A jaw coupling, 55 mm in diameter and 58 mm long, joins a gearhead to the drive shaft of a robot track, and this part encloses it and holds the gearhead's plate in line with the track's plate. Taking the axis and the coupling's middle as datum, both plates have spigots 59.95 mm in diameter and 2 mm high and are drawn together by four M5 screws on a 70 mm circle, at 0, 90, 180 and 270°; the coupling's two M6 clamp screws lie 20 mm off the axis, 19 mm either side of the middle, and must be reached by a key from outside. It bears 30 N m of reaction and 6 kg of gearhead and motor, whose weight acts about 160 mm from the middle. The plates are 90 mm square, the place is indoors and dusty, and 150 are made a year.

Alignment decides this part. A 60 mm bore takes both spigots and is machined right through in one pass, so the two plates share one axis.

- It is cut from a 6063 extrusion that already has the outside, the bore with stock on it and the four screw ways. At 66 mm each, a year needs only 10 m, so one press run lasts for years.
- The bore clears the coupling's hubs by 2.5 mm all round, and the heads of the clamp screws, which swing at a radius of 28.4 mm, by 1.6 mm. The 66 mm length leaves 2 mm between each hub and the spigot facing it.
- The outside is 86 mm across flats, inside the plates' edges, with 20 mm corners cut off where no screw runs.
- The 5.5 mm screw ways leave 2.25 mm of wall to the bore. That is thin, but the screws only press the ends together: 30 N m is 214 N of friction at each.
- Two 10 mm holes from one side lead the key to the clamp screws. The rest stays closed.

The model, in CadQuery:

```python
"""Coupling housing."""

import cadquery as cq

BOTH = (-1, 1)
CLEAR = {3: 3.4, 4: 4.5, 5: 5.5, 6: 6.6, 8: 9}
LEAD_IN = 0.5
MAIN = dict(hub=20, gap=18, offset=20)
LANTERN_L = 66
LANTERN_W = 86
LANTERN_CORNER = 20
LANTERN_BORE = 60
TIE_R = 35

# for the key to the clamp screws
key_holes = (
    cq.Workplane("XZ", origin=(0, -LANTERN_W / 2, 0))
    .pushPoints([(MAIN["offset"], s * (MAIN["gap"] + MAIN["hub"]) / 2) for s in BOTH])
    .circle(10 / 2)
    .extrude(-28)
)

result = (
    cq.Workplane("XY")
    .box(LANTERN_W, LANTERN_W, LANTERN_L)
    .edges("|Z")
    .chamfer(LANTERN_CORNER)
    .edges("|Z")
    .fillet(3)
    .faces(">Z")
    .workplane()
    .hole(LANTERN_BORE)
    .edges(cq.selectors.RadiusNthSelector(-1))
    .chamfer(LEAD_IN)
    .faces(">Z")
    .workplane(origin=(0, 0, LANTERN_L / 2))
    .polarArray(TIE_R, 0, 360, 4)
    .hole(CLEAR[5])
    .cut(key_holes)
)
```
